- Seals a round cable, 7.5 mm across, where it leaves a motor's cable hood through the front wall; IP54.
- Datum: the hood's lower rim. The cable's axis runs 6.2 mm above it.
- Front wall: 1.6 mm thick, with a notch 9 mm wide at the cable's axis and 9.2 mm at the rim. The notch is open at the rim and has a round top centred on the cable.
- Behind the wall, ribs leave a space 1.6 mm deep at the cable's axis. Draft makes it 1.8 mm at the rim and 1.4 mm at the hood's ceiling, which is 11.4 mm above the rim.
- Below the rim lies a flat rubber gasket, which closes the hood's underside.
- It is threaded on from the cable's free end and laid into the hood from below. The cable's pull is taken elsewhere.
- Dust, splashes, some oil. 10,000 a year.

Three leaks have to close at once: round the cable, round the notch and down to the gasket. A nitrile moulding does it if it is oversize everywhere.

The bore is 6.9 mm, so the cable stretches it by 0.6 mm. A neck, 9.4 mm wide with the notch's round top, fills the opening in the wall and stands 0.2 mm past it.

The main seal is a flange behind the wall, 12 mm wide and 2 mm thick. The ribs press it to 1.6 mm at the cable's axis, a squeeze of 20%. With the hood's draft that is 29% at the ceiling, but only 9% at the rim. The rim is the weak end: a flange moulded 0.18 mm too thin would barely touch the wall there, and a pressed thickness can vary by that much. So the flange as drawn must change: its back has to slope by 2°, to make it 2.2 mm thick at the rim, 2 mm at the cable's axis and 1.8 mm at the ceiling. The squeeze is then 0.4 mm all the way up, which is 18% at the rim and 22% at the ceiling.

At 11.8 mm the flange is 0.4 mm higher than the hood's inside, so it also presses on the ceiling and, below the rim, on the gasket. With the sloped back, that closes the corner where notch and gasket meet.

The shape has one step and no undercut. It parts at the neck's foot and is pressed from a weighed charge.

The part in FreeCAD (millimetres):

```python
"""Grommet. Its bore is 0.6 under the cable. Its neck fills the hood's notch, and its flange seals on the wall behind, squeezed by 20% at the cable's axis.
Here y is the height above the hood's rim, and z runs along the cable, from the flange's back out through the wall."""

import FreeCAD as App
import Part
from FreeCAD import Vector

HOOD_H = 13
HOOD_L = 19
HOOD_WALL = 1.6
CABLE_D, CABLE_H = 7.5, 6.2
NOTCH_W = 9  # in the hood's front wall, open below and filled by the grommet
GROMMET_W, GROMMET_L, GROMMET_SQUEEZE = 12, 2, 0.4

over = GROMMET_SQUEEZE / 2

flange = Part.makeBox(GROMMET_W, HOOD_H - HOOD_WALL + 2 * over, GROMMET_L, Vector(-GROMMET_W / 2, -over, 0))
corners = [e for e in flange.Edges if e.BoundBox.ZLength > GROMMET_L / 2]
flange = flange.makeFillet(0.5, corners)

r = NOTCH_W / 2 + over
bottom_left = Vector(-r, -over, GROMMET_L)
bottom_right = Vector(r, -over, GROMMET_L)
right = Vector(r, CABLE_H, GROMMET_L)
top = Vector(0, CABLE_H + r, GROMMET_L)
left = Vector(-r, CABLE_H, GROMMET_L)
profile = Part.Wire([
    Part.LineSegment(bottom_left, bottom_right).toShape(),
    Part.LineSegment(bottom_right, right).toShape(),
    Part.Arc(right, top, left).toShape(),
    Part.LineSegment(left, bottom_left).toShape(),
])
neck = Part.Face(profile).extrude(Vector(0, 0, HOOD_WALL + over))

bore = Part.makeCylinder(CABLE_D / 2 - 0.3, 2 * HOOD_L, Vector(0, CABLE_H, -HOOD_L))
grommet = flange.fuse(neck).removeSplitter().cut(bore)

result = grommet
Part.show(result)
```
